In the thigh of a walking robot two servos lie tail to tail, with parallel output axes 84 mm apart, and two of these parts, one on each servo, meet at the middle and join them. Measured from its servo's axis, the case is 35.5 mm high up to 33 mm behind. Beyond that only two tail flanges go on, to 38.8 mm. They are 23 mm wide and 4.3 mm thick, their outer faces are 29 mm apart, and each has captive M2.5 nuts at 36 mm, ±8.5 mm across. The joint must pass the servo's stall torque of 2.5 N m about the output axis. Sixty a year are made, for dry indoor use.

A bent U does this with one sheet: its arms grip the flanges from outside, and its web, 42 mm from the axis, bolts to its twin. The arms start at 33.2 mm, just clear of the case, and are as wide as the flanges. The inside measures 29.3 mm, so that the servo slides in and the screws pull the arms home.

5052-H32 takes a bend with an inner radius of one thickness, here 1.5 mm. That bend begins at 39 mm, just past the flange's end. At the screw holes 2.5 N m stresses the two arms to about 15 MPa. The web is worked harder, because the arms pull on it outside its screws. Each screw on the pulled side holds 2500 / (2 × 16) = 78 N, and the arm's middle lies 5.5 mm beyond the screw head's edge. That bends half the web's width, 11.5 mm, to about 100 MPa. 5052-H32 yields at 160 MPa or more, so the joint holds.

Four M2 screws hold the webs on a 16 mm square. Their heads reach 9.9 mm from the middle and so stay between the flanges, which begin at 10.2 mm. The nuts, on the twin's web, must each turn a flat to the flange: a flat reaches 10 mm, but a corner 10.3 mm, and the nut ends only 0.1 mm short of the flange. The web also has an 8 mm hole in its middle.

CAD program (CadQuery, mm):

```python
"""Thigh bracket. Grips a servo's tail flanges. Two of them, back to back, join the thigh's servos."""

import cadquery as cq

FEMUR = 84
CLEAR = {2: 2.2, 2.5: 2.7, 3: 3.2, 4: 4.5}
FLANGE_Z = 14.5
FLANGE_PITCH = 17
TAIL_HOLE_X = -36
TAIL_HOLES = [(TAIL_HOLE_X, s * FLANGE_PITCH / 2) for s in (1, -1)]
BRACKET_T = 1.5
BRACKET_PLAY = 0.3
WEB_SCREWS, WEB_HOLE_D = 16, 8
BRACKET_W, BRACKET_TIP = 23, 33.2
BRACKET_INSIDE = 2 * FLANGE_Z + BRACKET_PLAY
WEB_PATTERN = [(sx * WEB_SCREWS / 2, sy * WEB_SCREWS / 2) for sx in (1, -1) for sy in (1, -1)]


def channel(tip, reach, inside, width, sheet):
    """A bent U round a servo's z axis: its arms begin at x = tip, the outside of its web is at x = reach."""
    def band(end, half, radius):
        return (
            cq.Workplane("XY", origin=(tip, 0, 0))
            .box(end - tip, width, 2 * half, centered=(False, True, True))
            .edges("|Y and >X")
            .fillet(radius)
        )

    outer, inner = band(reach, inside / 2 + sheet, 2 * sheet), band(reach - sheet, inside / 2, sheet)
    bent = outer.cut(inner).edges("|Z and <X").fillet(2)
    return (
        bent.copyWorkplane(cq.Workplane("YZ", origin=(reach, 0, 0)))
        .circle(WEB_HOLE_D / 2)
        .pushPoints(WEB_PATTERN)
        .circle(CLEAR[2] / 2)
        .cutBlind(-sheet)
    )


bent = channel(BRACKET_TIP, FEMUR / 2, BRACKET_INSIDE, BRACKET_W, BRACKET_T)
bracket = (
    bent.copyWorkplane(cq.Workplane("XY", origin=(0, 0, BRACKET_INSIDE / 2 + BRACKET_T)))
    .pushPoints([(-x, y) for x, y in TAIL_HOLES])
    .hole(CLEAR[2.5])
)

result = bracket
```
